A curved lamp board spins inside a toy's lattice cage at about 2,700 rpm, and it needs a support that also shields it. Use the ball's centre as origin, x outward and y up.

The board is 0.8 mm thick and lies in the x-y plane, between radii 34.5 and 37.8 mm. It runs from 49° below the horizontal up to y = 35.6, near the core's cover at x = 12.9. Its lamps look outward and must stay uncovered.

The core's frame offers a pocket, open at the top, centred at x = 30 and 0.5 mm to the leading side of the board's middle plane. It is 3.4 mm long in x and 2.0 mm wide across the board, from y = 2.6 to 7.6. The pocket sits in a vane of the frame; just outside it, board and support cross the vane in a slot 3.2 mm wide, centred on the board's middle plane. The cage begins at 41.2 mm radius and can be dented inward by a hard catch. Spinning pulls board and support outward with about 1.7 N. Make 300,000 a year.

The support follows the board as a flat arc, 1.0 mm thick, from radius 35.0 to 38.2 mm. Its outer edge stands 0.4 mm proud of the board, so a dented cage touches plastic before lamps or copper, and 3.0 mm of clearance remains. It covers one face only, which leaves the lamps free to shine outward.

A tooth, 3.2 mm long and 1.8 mm thick, drops into the pocket with 0.1 mm of play on each side. An arm 3 mm high joins it to the arc and rests on the pocket's rim. The tooth carries the 1.7 N pull in x directly. A foot below the board's lower end and a small lug at its inner edge locate the board while the glue sets.

ABS bonds well to both neighbours. The piece is moulded lying flat and parted at its back.

The part in build123d (millimetres):

```python
"""Lamp carrier. Backs the lamp arc on its leading side and stands proud of its edge. Lies flat, leading side down: x and y run from the ball's centre, and z = 0 is the board's leading face, 0.4 mm below its middle plane."""

import math
from build123d import *

POCKET_X = 30.0
POCKET_L = 3.4
POCKET_Z0 = 2.6
POCKET_Z1 = 7.6
ARC_PLAY = 0.1
BOARD_T = 0.8
ARC_R0 = 34.5
ARC_END = -49
ROUTER_R = 0.5
CARRIER_R0, CARRIER_R, CARRIER_T, CARRIER_X, TOOTH_ARM = 35.0, 38.2, 1.0, 13.2, 3.0
CARRIER_FOOT, CARRIER_LUG = 2, 57  # degrees


def polar(radius, angle):
    return radius * math.cos(math.radians(angle)), radius * math.sin(math.radians(angle))


x1, x0, end = POCKET_X + POCKET_L / 2 - ARC_PLAY, POCKET_X - POCKET_L / 2 + ARC_PLAY, ARC_END - CARRIER_FOOT
with BuildPart() as carrier:
    with BuildSketch(Plane.XY.offset(-CARRIER_T)) as outline:
        Circle(CARRIER_R)
        Circle(CARRIER_R0, mode=Mode.SUBTRACT)
        Polygon((CARRIER_X, 0), polar(ARC_R0 - 5, end), polar(CARRIER_R + 5, end), (2 * CARRIER_R, 0), (CARRIER_R, CARRIER_R), (CARRIER_X, CARRIER_R), align=None, mode=Mode.INTERSECT)
        fillet(outline.vertices(), ROUTER_R)
        # The tooth goes into the vane's pocket
        tip = POCKET_Z0 + 0.4
        Polygon((x0 + 0.4, tip), (x1 - 0.4, tip), (x1, tip + 0.6), (x1, POCKET_Z1), (CARRIER_R0, POCKET_Z1), (CARRIER_R0, POCKET_Z1 + TOOTH_ARM), (x0, POCKET_Z1 + TOOTH_ARM), (x0, tip + 0.6), align=None)
        with Locations(polar(ARC_R0, CARRIER_LUG)):
            Circle(1.3)
    extrude(amount=CARRIER_T + BOARD_T)
    # Seat of the arc, which lies against the foot, the tooth's arm and the lug
    with BuildSketch():
        Circle(CARRIER_R + 1)
        Circle(ARC_R0 - ARC_PLAY / 2, mode=Mode.SUBTRACT)
        Polygon((0, 0), polar(2 * CARRIER_R, ARC_END - 0.1), (2 * CARRIER_R, CARRIER_R), (0, 2 * CARRIER_R), align=None, mode=Mode.INTERSECT)
    extrude(amount=BOARD_T, mode=Mode.SUBTRACT)

result = carrier.part
```
